Wanted: the fixed axle for a track's idler wheel, standing out from one side of a frame plate. Distances run outward from the frame's outer face.

A 0.8 mm washer lies on the frame. An M4 screw comes through a slot from inside and reaches 4.5 mm past that washer; it clamps the axle wherever the track tension is right. During this a technician moves and holds the axle with an 8 mm spanner. The wheel has two ball bearings with 5 mm bore. Their inner rings are 7.3 mm outside and span 15.3 to 38.7 mm. The rings need about 0.5 mm of end play. The bearing shields lie only 0.3 mm below the ring faces and must not be touched. An M3 screw and a 7 mm washer keep the wheel on. The track pulls sideways with up to 50 N at 27 mm. Dusty rooms, 1,000 a year.

The axle is a spanner grip at one end and a bearing journal at the other, so I turn it from hexagon bar. Stainless 303 needs no coating that would spoil the fit, and it machines well.

The hexagon is 7.9 mm across flats. Its corners reach 9.1 mm across, well beyond the inner ring, and would rub on the turning outer ring, so a round collar of 6.8 mm, 1 mm long, comes between. It touches only the inner ring. Hexagon and collar together are 14.5 mm long and set the wheel's distance from the frame.

The journal is 4.98 mm and 23.9 mm long: the 23.4 mm over the bearings plus 0.5 mm of play. The retaining washer tightens on the journal's end and leaves the rings free. Bending at the shoulder is 50 N × 11.7 mm / 12.1 mm³ = 48 MPa, which is low for this steel. The ends are tapped M4, 6 mm deep, and M3, 7 mm deep.

The part in CadQuery (millimetres):

```python
"""Idler axle. z = 0 is the collar's face at the inner bearing, 15.3 mm out from the frame; +z points outward."""

import math

import cadquery as cq

SHEET = 1.9
WASHER_4 = 0.8
TRACK_Y, FRAME_Y = 113, 86  # middle of a track; outer face of a frame
WHEEL_GAP = 18
BEARING_BORE, BEARING_LIP = 5, 0.8  # MF105ZZ
WHEEL_HALF = WHEEL_GAP / 2 + SHEET + BEARING_LIP  # over the bearings
AXLE_FLATS, AXLE_COLLAR, JOURNAL_PLAY, END_FLOAT = 7.9, 6.8, 0.02, 0.5  # hexagon bar for an 8 mm spanner
JOURNAL_D = BEARING_BORE - JOURNAL_PLAY
JOURNAL = 2 * WHEEL_HALF + END_FLOAT
JOURNAL_Y = TRACK_Y - WHEEL_HALF


def hexagon_bar(flats, length):
    """Hexagon bar that stands on z = 0, with the corners turned off that end."""
    r = flats / 2 - 0.1
    cone = (
        cq.Workplane("XZ")
        .polyline([(0, 0), (r, 0), (r + length, length), (0, length)])
        .close()
        .revolve(360, (0, 0, 0), (0, 1, 0))
    )
    return cq.Workplane("XY").polygon(6, flats / math.cos(math.pi / 6)).extrude(length).intersect(cone)


IDLER_SHANK = JOURNAL_Y - FRAME_Y - WASHER_4
ROOT_THREAD, ROOT_DRILL, TIP_THREAD, TIP_DRILL, COLLAR_L = 6, 8, 7, 9, 1

shank = IDLER_SHANK

journal = cq.Workplane("XY").circle(JOURNAL_D / 2).extrude(JOURNAL).faces(">Z").edges().chamfer(0.3)
collar = cq.Workplane("XY").circle(AXLE_COLLAR / 2).extrude(-COLLAR_L)
shank_bar = hexagon_bar(AXLE_FLATS, shank - COLLAR_L).translate((0, 0, -shank))

result = (
    journal.union(collar)
    .union(shank_bar)
    .faces("<Z")
    .workplane(origin=(0, 0, 0))
    .hole(4, ROOT_THREAD)
    .faces("<Z")
    .workplane(origin=(0, 0, 0))
    .hole(3.3, ROOT_DRILL)
    .faces(">Z")
    .workplane(origin=(0, 0, 0))
    .hole(3, TIP_THREAD)
    .faces(">Z")
    .workplane(origin=(0, 0, 0))
    .hole(2.5, TIP_DRILL)
)
```
